Datum: handle shaft axis; z = 0 at the front plate's rear face, positive toward the buyer; x right, y up.

- Closes a vending coin mechanism, guides its coin and carries a pawl. 20,000 a year, indoors.
- Front plate's posts: x ±36.5, y 0 and -31; M3 threads, ends at z -8, 6.8 mm across there and 7.2 at z -2.8. A 2.5 mm body wall slides between the plates.
- Carrier: rear face z -2.6, hub 12.4 mm. It takes a 24.26 x 1.75 mm quarter, centred at 20 mm radius, clockwise from the top. Coins up to 21.21 mm must drop out within 58 degrees; the quarter leaves near 150.
- A detent presses the quarter's rim near (16, 24). Its 3.5 mm post at (34.2, 13.8) ends at z -5.
- Pawl: pivot (-24, -12.5), 6.3 mm hole, z -21.2 to -23.2, thrust 313 N toward lower left. Its spring, 8.9 mm inside, lies in front; the tail bears at (-25.1, -23.7).

This plate has many posts, cups and openings, all along one direction, so it is a zinc die casting, tumbled and 2.5 mm thick. Its face at z -2.8 leaves the body wall 0.3 mm of play.

An arc-shaped slot 21.6 mm wide sorts the coins. A quarter bridges it with 0.7 mm on the inner edge and 1.9 mm on the outer, and a nickel falls through. A lip at the top right keeps the quarter in its pocket as the detent presses on it. A large window at the bottom lets it out.

Four cups fit over the posts and locate the plate, with M3 screws from behind. A 3.8 mm hole steadies the detent's post.

The pawl stands 16.9 mm behind the plate, so its post is 11 mm across at the root, cored to 5.8 mm. It carries 313 x 16.9 / 121 = 44 MPa there, before counting the rib that ties it to the lower left cup. The post steps down to 8.4 mm for the spring and 6 mm for the pawl. A peg stops the spring's tail.

CAD program (CadQuery, mm):

```python
"""Back plate."""

from math import cos, radians, sin, tan
import cadquery as cq

DRAFT = 2
WALL = 2.2
PLATE_W = 89
PLATE_TOP = 32.5
PIVOT_PLAY = 0.3
GAP = 2.8
OPENING_BOTTOM = -38
BACK = -GAP - 2.5  # rear face of the back plate
POSTS = [(x, y) for x in (-36.5, 36.5) for y in (0, -31)]
POST_END = -8
CARRIER_FACE = -0.3
HUB_D = 12.4
DROP_IN_R, DROP_OUT_R, DROP_FROM, DROP_TO = 8.6, 30.2, 46, -32  # a quarter rides on the edges of this slot, and a smaller coin falls through
COIN_LIP = [(13, 31.2, 0.3), (16.4, 29.6, 0.4), (17.2, 32.4, 0.3), (13.4, 32.4, 0.3)]  # keeps the coin down in its pocket as it meets the detent
COIN_EXIT = [(0, 0), (26, -16), (33, -16, 2), (33, -21, 3), (28, -26, 3), (28, -45), (-18, -45), (-18, -24, 3)]
STRIP = 2
DETENT_AT = (34.2, 13.8)
DETENT_PIN = 3.5
PAWL_AT, PAWL_TURN, PAWL_PIN, PAWL_Z, POST_CORE = (-24, -12.5), 57, 6, -23.2, 6
COIL_WIRE = 0.7
COIL_R = 4.8
COIL_Z = -16.5
COIL_TAIL = 12
COIL_TURN = -90


def slope(angle):
    return tan(radians(angle))


def polar(r, angle):
    return (r * cos(radians(angle)), r * sin(radians(angle)))


ON_PAWL = cq.Location((*PAWL_AT, 0), (0, 0, 1), PAWL_TURN)
ON_COIL = ON_PAWL * cq.Location((0, 0, 0), (0, 0, 1), COIL_TURN)


def outline(points):
    """A sketch through (x, y) or (x, y, corner radius)."""
    sketch = cq.Sketch().polygon([p[:2] for p in points + points[:1]])
    for x, y, *radius in points:
        if radius:
            corner = cq.selectors.NearestToPointSelector((x, y, 0))
            sketch = sketch.vertices(corner).fillet(radius[0]).reset()
    return sketch


def turned(points):
    """A section of (radius, z) revolved about Z."""
    return cq.Workplane("XZ").placeSketch(outline(points)).revolve(360, (0, 0, 0), (0, 1, 0))


def pin(d, z0, z1, draft=DRAFT):
    """A boss or cored hole, d across at z0 and narrower toward z1."""
    return turned([(0, z0), (d / 2, z0), (d / 2 - abs(z1 - z0) * slope(draft), z1), (0, z1)])


def boss(d, z0, z1):
    """A drafted boss that stands on a wall at z0, with a radius at its root."""
    sunk, r = z0 - 0.3 * (1 if z1 > z0 else -1), d / 2
    return turned([(0, sunk), (r + 0.7, sunk), (r + 0.7, z0), (r, z0, 0.6), (r - abs(z1 - z0) * slope(DRAFT), z1), (0, z1)])


def coil_stop():
    """The centre of the peg that stops the pawl spring's tail."""
    return (ON_COIL * cq.Location((COIL_R + COIL_WIRE / 2 + 1.5, 2 - COIL_TAIL, 0))).toTuple()[0]


rear = cq.Workplane("XY", origin=(0, 0, BACK))
thickness = -GAP - BACK

drop_mid = (DROP_FROM + DROP_TO) / 2
drop = (
    rear.moveTo(*polar(DROP_OUT_R, DROP_TO))
    .threePointArc(polar(DROP_OUT_R, drop_mid), polar(DROP_OUT_R, DROP_FROM))
    .tangentArcPoint(polar(DROP_IN_R, DROP_FROM), relative=False)
    .threePointArc(polar(DROP_IN_R, drop_mid), polar(DROP_IN_R, DROP_TO))
    .tangentArcPoint(polar(DROP_OUT_R, DROP_TO), relative=False)
    .close()
    .extrude(thickness)
)
coin_exit = (
    cq.Workplane("XY", origin=(0, 0, BACK))
    .placeSketch(outline(COIN_EXIT))
    .extrude(thickness)
    .cut(cq.Workplane("XY", origin=(0, 0, BACK - 1)).circle(DROP_IN_R - 0.8).extrude(thickness + 2))
)
holes = (
    cq.Workplane("XY", origin=(0, 0, BACK))
    .circle(HUB_D / 2 + 0.15)
    .moveTo(*DETENT_AT)
    .circle((DETENT_PIN + PIVOT_PLAY) / 2)
    .extrude(thickness)
)
lip = cq.Workplane("XY", origin=(0, 0, -GAP)).placeSketch(outline(COIN_LIP)).extrude(GAP + CARRIER_FACE)

plate = (
    cq.Workplane("XY", origin=(0, (PLATE_TOP + OPENING_BOTTOM) / 2, BACK))
    .rect(PLATE_W - 1, PLATE_TOP - OPENING_BOTTOM)
    .extrude(thickness)
    .edges("|Z")
    .fillet(3)
    .cut(drop)
    .cut(coin_exit)
    .cut(holes)
    .union(lip)
)

for x, y in POSTS:  # cups over the front plate's posts
    plate = (
        plate.union(boss(11.6, BACK, POST_END - WALL).translate((x, y, 0)))
        .cut(pin(7.5, -GAP, POST_END).translate((x, y, 0)))
        .cut(pin(3.4, POST_END, POST_END - WALL, 0).translate((x, y, 0)))
    )

rib = (
    cq.Workplane("YX", origin=(0, 0, BACK))
    .rect(2.4, 14)
    .extrude(BACK - (POST_END - 1.5), taper=DRAFT)
    .translate((-11, 0, 0))
    .rotate((0, 0, 0), (0, 0, 1), PAWL_TURN)
)
pawl = (*PAWL_AT, 0)
plate = (
    plate.union(boss(11, BACK, COIL_Z + 1).translate(pawl))
    .union(pin(8.4, COIL_Z + 1, PAWL_Z + STRIP + 0.1).translate(pawl))
    .union(rib.translate(pawl))
    .cut(pin(POST_CORE, -GAP, COIL_Z + 3).translate(pawl))
    .union(pin(PAWL_PIN, PAWL_Z + STRIP + 0.1, PAWL_Z - 0.2, 0).translate(pawl))
    .cut(pin(3, PAWL_Z - 0.2, COIL_Z + 3, 0).translate(pawl))  # M3
    .union(pin(3.35, BACK, COIL_Z - 3, 1).translate(coil_stop()))
)

result = plate
```
